Former for the coil of a proximity sensor, wound by machine and then placed in a ferrite pot core.
- The core's groove is 19.5 mm outside and 5.5 mm deep, round a boss of 10.5 mm. All ferrite sizes vary by ± 2%. The former must not stand out of the groove.
- Winding: 100 turns of litz, 0.28 mm over the bundle.
- The core has two opposed slots, 3.5 mm wide, starting 6.9 mm from the axis. The wire ends leave through one, and resin must get through both.
- Soldering happens close by; afterwards everything is set in epoxy, -25 to +70 °C.
- Winding tension is the only load.
- 50,000 a year.

The groove leaves little room, so the walls are as thin as a glass-filled moulding comfortably allows: 0.8 mm for hub and flanges, in PBT-GF30, which also stands nearby soldering heat.

Outside it measures 18.7 mm, against 19.11 mm in the smallest groove. The bore narrows with draft from 11.3 to 11.17 mm, over a boss of 10.71 mm at most. At 5.1 mm high it stays 0.4 mm below the rim of a nominal groove.

That leaves a winding space 3.5 mm high on a 12.9 mm hub. Twelve turns of 0.28 mm take 3.36 mm, and nine layers build to 17.9 mm, inside the flanges. Both flanges are slotted in line with the core. The slots start 0.45 mm outside the hub, so the hub stays whole under the wire. Two mould splits form the winding space, whose flanks have slight draft.

The part in OpenSCAD (millimetres):

```openscad
// Bobbin.

$fn = 96;
eps = 0.01;

DRAFT = 0.75;
SLOPE = tan(DRAFT);
CORE_D = 23;
GROOVE_D = 19.5;
BOSS_D = 10.5;
GROOVE_H = 5.5;
CORE_PLAY = 0.4;  // between core and bobbin: the ferrite strays 2% as fired
LEAD_SLOT_W = 3.5;
LEAD_SLOT_FROM = 6.9;
BOBBIN_WALL = 0.8;
BOBBIN_D = GROOVE_D - 2 * CORE_PLAY;
BOBBIN_H = GROOVE_H - CORE_PLAY;
HUB_R = BOSS_D / 2 + CORE_PLAY + BOBBIN_WALL;

// The two opposed slots of core and bobbin, for the coil's ends and the resin.
module lead_slots() {
    for (a = [0, 180])
        rotate(a)
            hull()
                for (x = [LEAD_SLOT_W / 2, CORE_D - LEAD_SLOT_W / 2])
                    translate([LEAD_SLOT_FROM + x, 0])
                        circle(d = LEAD_SLOT_W);
}

bore = HUB_R - BOBBIN_WALL;
rim = BOBBIN_D / 2;
lean = (rim - HUB_R) * SLOPE;

module bobbin() {
    difference() {
        rotate_extrude()
            polygon([
                [bore, 0], [rim, 0], [rim, BOBBIN_WALL - lean], [HUB_R, BOBBIN_WALL],
                [HUB_R, BOBBIN_H - BOBBIN_WALL], [rim, BOBBIN_H - BOBBIN_WALL + lean], [rim, BOBBIN_H],
                [bore - BOBBIN_H * SLOPE, BOBBIN_H]
            ]);
        translate([0, 0, -eps])
            linear_extrude(BOBBIN_H + 2 * eps)
                lead_slots();
    }
}

bobbin();
```
